Please design a piston for a 63.5 mm air cylinder bore. z = 0 is its lower face.

It is clamped between two steel rod shoulders, at z = 0 and z = 16, each touching it out to 14.7 mm diameter. A 9.97 mm pilot passes through its centre. The clamp force is 15 kN, and the cylinder's push can add up to 6.8 kN.

It carries bought parts: two U-cups 57.15 × 63.5, 3.2 mm high, one facing each way; one PTFE guide strip 3.9 × 1.55 mm, which must keep metal off the bore; and one 9.5 × 1.5 O-ring that seals the pilot. Pressure is 7.6 bar above, or 22.8 bar below in a fault. Stroke 50 mm at up to 500 mm/s. Keep it light. Yearly need: 900.

The shoulders decide the alloy. After chamfers they touch 82 mm², so 21.8 kN presses with up to 266 MPa. That is about where 6061-T6 yields, so I turn the piston from 7075-T6, which is nearly as light and much stronger.

Everything has to fit in 16 mm. Each U-cup groove is 3.6 mm wide, behind a 1.3 mm end land. The strip's groove, 4 mm wide, lies in the middle, with 1.1 mm lands beside it.

The body is 63 mm, 0.25 mm clear of the bore all round. The strip groove is 60.25 mm in diameter, which brings the strip to within 0.15 mm of the bore's diameter. The strip touches first and the metal stays off.

The centre hole is 10 mm, a close fit on the pilot. A groove of 12.4 × 2 mm at mid-height holds the O-ring.

CAD program (CadQuery, mm):

```python
"""Piston."""

import cadquery as cq

bore = 63.5
edge_break = 0.3
pilot_bore = 10
piston_d = 63
piston_h = 16
cup_groove_d, cup_groove_w, piston_land = 57.15, 3.6, 1.3  # for U-cups 2 1/4 x 2 1/2 x 1/8
strip_t = 1.55
strip_play = 0.15
strip_groove_d, strip_groove_w = bore - 2 * strip_t - strip_play, 4  # ISO 10766
centre_groove_d = 12.4
centre_groove_w = 2


def ring(outer_d, inner_d, z0, z1):
    """A ring from z0 to z1."""
    return (
        cq.Workplane("XY", origin=(0, 0, z0))
        .circle(outer_d / 2)
        .circle(inner_d / 2)
        .extrude(z1 - z0)
    )


piston = ring(piston_d, pilot_bore, 0, piston_h).faces("|Z").edges().chamfer(edge_break)
for z in (piston_land, piston_h - piston_land - cup_groove_w):
    piston = piston.cut(ring(bore, cup_groove_d, z, z + cup_groove_w))
piston = piston.cut(
    ring(bore, strip_groove_d, (piston_h - strip_groove_w) / 2, (piston_h + strip_groove_w) / 2)
)
piston = piston.cut(
    cq.Workplane("XY", origin=(0, 0, (piston_h - centre_groove_w) / 2))
    .circle(centre_groove_d / 2)
    .extrude(centre_groove_w)
)

result = piston
```
